- Joins a vane pump to its motor, carries the shaft's front bearing and keeps pump oil out of the motor.
- Datum: shaft axis and pump face; x right and y up, seen from the pump; depths run toward the motor.
- Ductile-iron pump cylinder: 76 mm bore centred at (3, −2.5), which the pump face closes vacuum-tight against an O-ring in an 80–85.4 mm groove; M6 screws at (45, 25.5), (45, −30.5), (−39, 25.5), (−39, −30.5); M5 at (−49.5, −8.5), (26, −50); 6 mm dowels at (−48, 19.5), (32, −41), which keep a 0.04 mm rotor gap. The dowel holes are reamed in line through both parts once that gap is set and the M5 screws hold the cylinder.
- Oil arrives through a 4 mm hole at (−44, −19) and must reach the seal.
- Seal 19 × 30 × 7 at depth 3–10; bearing 6204 at 14–28, held axially, load 910 N.
- Aluminium motor frame, with the shaft's rear bearing at its far end: face at depth 30, bore 109.8 mm, M5 screws at (±49, ±40). Winding end from depth 35, radius 33–45. Cooling air comes along fins outside radius 59, and at the top out of two ducts just above that radius, at x ±10 to ±33.
- About 80 °C; 3,000 a year.

The dowels sit 100 mm apart. An aluminium flange would grow 100 × 12×10⁻⁶ × 60 K = 0.07 mm more than the iron cylinder, more than the gap they guard. So the flange is ductile iron too, sand cast, then machined and ground.

Seal seat, bearing seat and pump face are all in this one piece, which keeps the shaft centred in its seal. One ball bearing lets a shaft tilt; the rear bearing keeps it square to the pump, so the face that carries the frame must be parallel to the pump face, and the spigot concentric with the bearing seat. A 109.84 mm spigot fits the frame 0.04 mm tight when cold. At 80 °C the aluminium frame has grown 110 × 12×10⁻⁶ × 60 K = 0.08 mm more than the iron, which leaves 0.04 mm of play; the four M5 screws then clamp the frame where the spigot set it. A circlip groove holds the bearing.

Oil enters a side drilling, plugged at its outer end, and comes out in a 44 mm room in front of the seal. Oil that passes the seal collects in a 40 mm room behind it and drips out of a 4 mm hole underneath, where it can be seen.

The rim stays at radius 59 except at the top and the screw lugs, so the fins' air passes on to the pump. Two slots and six ribs carry the air from the top of the frame. The ribs are over 4 mm thick so that the iron fills them.

CAD program (build123d, mm):

```python
"""Motor flange."""

from math import cos, radians, sin
from build123d import *

DRAFT, DIE_DRAFT = 1.2, 2
UP, DOWN = (Align.CENTER, Align.CENTER, Align.MIN), (Align.CENTER, Align.CENTER, Align.MAX)
G18, G14, G12, G34 = 9.728, 13.157, 20.955, 26.441
PITCH = {4: 0.7, 5: 0.8, 6: 1, G18: 0.907, G14: 1.337, G12: 1.814, G34: 1.814}
TAP_DRILL = {4: 3.3, 5: 4.2, 6: 5, G18: 8.8, G14: 11.8, G12: 19, G34: 24.5}
GRIP = {"reed": 8.5, "inlet": 9, "body": 11.5, "tie": 9, "tank": 10, "exhaust": 9, "setting": 10.5}  # how far each screw may go in
BORE = 76
ROTOR_D = 68
SEAL_GAP = 0.04
SEAL_ANGLE = 140
OFFSET = (BORE - ROTOR_D) / 2 - SEAL_GAP
BORE_X, BORE_V = -OFFSET * cos(radians(SEAL_ANGLE)), -OFFSET * sin(radians(SEAL_ANGLE))
BODY_R = 53
LUG_R = 8
BODY_SCREWS = [(BORE_X + x, BORE_V + v) for x in (-42, 42) for v in (-28, 28)]
SETTING_SCREWS = [(-49.5, -8.5), (26, -50)]
DOWELS, DOWEL_D, DOWEL_HOLE, DOWEL_L = [(-48, 19.5), (32, -41)], 6, 5.98, 20  # they keep the sealing gap
GALLERY_W = 4
OIL_V = -19
FEED_AT = Vector(-44, OIL_V)
FEED_SINK, FEED_INNER, FEED_OUTER, FEED_LUG, FEED_TAP = 6, 19.5, 58, 7, 7.5
FEED_WAY = FEED_AT.normalized()
FEED_MOUTH, FEED_L = FEED_WAY * FEED_OUTER - (0, 0, FEED_SINK), FEED_OUTER - FEED_INNER + 1
HUB_ROOM, HUB_ROOM_H = 44, 3
RIB_T = 4.9
HUB_T, FLANGE_T, FLANGE_R, RIB_PITCH, SPIGOT_H = 11.5, 30, 65.5, 13, 4
SEAL_D = 30
SEAL_W = 7
SEAL_BACK = 26
BEARING_AT, LEAK_ROOM, LEAK_ROOM_H, WEEP_D = 14, 40, 2, 4  # oil that passes the seal drips out underneath
AIR_SLOT, AIR_SLOT_W, AIR_SLOT_H = [(12.5, 59), (29, 53)], 5, 20.5  # the crown's ducts blow out between the ribs
FRONT_BEARING = (20, 28.6, 47, 14)
CLIP_GROOVE = 49.5
CLIP_GROOVE_W = 1.85
FRAME_R = 59
STATOR_D = 110
TIE_LUG = 5.4
TIES = [(x, v) for x in (-49, 49) for v in (-40, 40)]
FRAME_BORE = STATOR_D - 0.2  # shrunk onto the stator; 0.13 is left at 80 C
REAR_BORE = FRAME_BORE - 1.6  # the stator lands on the step
SPIGOT_R, REAR_SPIGOT_R = [(bore + 0.04) / 2 for bore in (FRAME_BORE, REAR_BORE)]  # tight when cold: the spigots at the frame's two ends line up the shaft's bearings
WEEP_AT, WEEP_L = (0, -FRAME_R, -BEARING_AT - 0.5), FRAME_R - LEAK_ROOM / 2 + 1


def turned(*outline):
    """A solid about z from its half section (r, z)."""
    with BuildPart() as part:
        with BuildSketch(Plane.XZ):
            Polygon(*outline, align=None)
        revolve(axis=Axis.Z)
    return part.part


def ring(bore, outside, height):
    with BuildPart() as part:
        Cylinder(outside / 2, height, align=UP)
        Hole(bore / 2)
    return part.part


def drilled(d, depth, point=0.18):
    """A hole down from z = 0, with the drill's point."""
    return turned((0, 0), (d / 2, 0), (d / 2, -depth), (0, -depth - point * d))


def tap_depths(d, grip):
    """Depths of tap and drill for a screw that goes in by grip."""
    return grip + 2 * PITCH[d], grip + 4.5 * PITCH[d]


def tapped(d, grip):
    tap, drill = tap_depths(d, grip)
    return drilled(TAP_DRILL[d], drill) + Solid.make_cylinder(d / 2, tap, Plane.XY.offset(-tap))


def corners(sketch):
    """The vertices at which an outline really turns."""
    def turns(vertex):
        a, b = [edge % t for edge in sketch.edges() for t in (0, 1) if (edge @ t - Vector(vertex)).length < 1e-4]
        return abs(a.dot(b)) < 0.99
    return sketch.vertices().filter_by(turns)


def facing(origin, way):
    return Plane(origin, z_dir=way).location


def body_outline():
    with BuildSketch() as outline:
        with Locations((BORE_X, BORE_V)):
            Circle(BODY_R)
        with Locations(BODY_SCREWS):
            Circle(LUG_R)
    return outline.sketch


def slots(path, width):
    """What a round cutter sweeps along a path."""
    with BuildSketch() as swept:
        for a, b in zip(path, path[1:]):
            SlotCenterPoint((Vector(a) + Vector(b)) / 2, b, width)
    return swept.sketch


def between_ribs(x, floor, thick):
    """The room round six ribs that stand on z = floor."""
    on_floor = Align.CENTER, Align.MIN
    with BuildPart() as room:
        with BuildSketch(Plane.XZ) as section:
            with Locations((x, floor)):
                Rectangle(200, 20, align=on_floor)
                with GridLocations(RIB_PITCH, 0, 6, 1):
                    Trapezoid(thick, 21, 90 - DRAFT, align=on_floor, mode=Mode.SUBTRACT)
            fillet(section.vertices().group_by(Axis.Y)[0], 2)
        extrude(amount=100, both=True)
    return room.part


def flange_casting(stock=0):
    with BuildPart() as casting:
        with BuildSketch(Plane.XY.offset(-HUB_T)) as disc:
            Circle(FLANGE_R)
            split(bisect_by=Plane.ZX.offset(TIES[-1][1]))
            Circle(FRAME_R)  # no higher than the fins' roots, so that their air goes on over the pump
            with Locations(*TIES, *SETTING_SCREWS):
                Circle(TIE_LUG + 1)
            with Locations(BODY_SCREWS):
                Circle(LUG_R + 1)
            fillet(corners(disc), 3)
        extrude(amount=HUB_T - FLANGE_T - 2)
        draft(casting.faces().sort_by(Axis.Z)[1:-1], Plane.XY.offset(-HUB_T), -DRAFT)
        with BuildSketch(Plane.XY.offset(-HUB_T)):  # ribs
            Circle(FLANGE_R - 0.6)
            split(bisect_by=Plane.ZX)
        extrude(amount=HUB_T - 1.5, taper=DIE_DRAFT)
        add(between_ribs(0, -HUB_T, RIB_T), mode=Mode.SUBTRACT)
        with BuildSketch(Plane.XY.offset(-HUB_T)) as hub:
            add(body_outline())
            with Locations(SETTING_SCREWS[0], DOWELS[0]):
                Circle(DOWEL_D)
            add(slots([SETTING_SCREWS[1], DOWELS[1]], 2 * DOWEL_D))
            with Locations(FEED_WAY * (FEED_OUTER - FEED_LUG)):
                Circle(FEED_LUG)
            fillet(corners(hub), 3)
        extrude(amount=HUB_T + stock, taper=DRAFT)
        rear = -FLANGE_T - SPIGOT_H - stock
        add(turned((0, -FLANGE_T), (FRAME_R - 1, -FLANGE_T), (STATOR_D / 2 + 2, rear), (0, rear)))
        with BuildSketch(Plane.XZ) as hollow:  # room for the winding's end
            Polygon((32, -21), (46, -21), (50, -40), (29, -40), align=None)
            fillet(hollow.vertices().group_by(Axis.Y)[-1], 3)
        revolve(axis=Axis.Z, mode=Mode.SUBTRACT)
    return casting.part


def bearing_bore():
    """(r, z) from the motor's side: bearing seat, leak room, the hole behind the seal."""
    seat, back, floor = FRONT_BEARING[2] / 2, -FLANGE_T - SPIGOT_H, LEAK_ROOM_H - BEARING_AT
    return [(seat + 0.8, back), (seat, back + 0.8), (seat, -BEARING_AT), (LEAK_ROOM / 2, -BEARING_AT), (LEAK_ROOM / 2, floor), (SEAL_BACK / 2, floor)]


def seal_bore():
    """(r, z) from the pump's side: hub room, lead-in, seal seat."""
    floor = -HUB_ROOM_H - SEAL_W
    return [(HUB_ROOM / 2, 0), (HUB_ROOM / 2, -HUB_ROOM_H), (SEAL_D / 2 + 0.4, -HUB_ROOM_H), (SEAL_D / 2, -HUB_ROOM_H - 1), (SEAL_D / 2, floor), (SEAL_BACK / 2, floor)]


with BuildPart() as flange:
    add(flange_casting())
    with Locations((0, 0, -FLANGE_T - SPIGOT_H)):
        add(ring(2 * SPIGOT_R, 160, SPIGOT_H), mode=Mode.SUBTRACT)
    add(turned((0, -FLANGE_T - SPIGOT_H), *bearing_bore(), *seal_bore()[::-1], (0, 0)), mode=Mode.SUBTRACT)
    with Locations((0, 0, -BEARING_AT - FRONT_BEARING[3])):
        Cylinder(CLIP_GROOVE / 2, CLIP_GROOVE_W, align=DOWN, mode=Mode.SUBTRACT)
    with Locations(BODY_SCREWS):
        add(tapped(6, GRIP["body"]), mode=Mode.SUBTRACT)
    with Locations(SETTING_SCREWS):
        add(tapped(5, GRIP["setting"]), mode=Mode.SUBTRACT)
    with Locations([facing((x, v, -FLANGE_T), (0, 0, -1)) for x, v in TIES]):
        add(tapped(5, GRIP["tie"]), mode=Mode.SUBTRACT)
    with Locations(DOWELS):
        add(drilled(DOWEL_HOLE, DOWEL_L / 2 + 1), mode=Mode.SUBTRACT)
    with Locations(facing(FEED_MOUTH, FEED_WAY)):
        add(drilled(TAP_DRILL[5], FEED_L, 0.3), mode=Mode.SUBTRACT)
        Hole(2.5, FEED_TAP)
    with Locations(FEED_AT, FEED_WAY * FEED_INNER):
        Hole(GALLERY_W / 2, FEED_SINK)
    with Locations(facing(WEEP_AT, (0, -1, 0))):
        Hole(WEEP_D / 2, WEEP_L)
    with BuildSketch(Plane.XY.offset(-FLANGE_T)):
        add(slots(AIR_SLOT, AIR_SLOT_W))
        mirror(about=Plane.YZ)
    extrude(amount=AIR_SLOT_H, dir=(0, 0, 1), mode=Mode.SUBTRACT)

result = flange.part
```
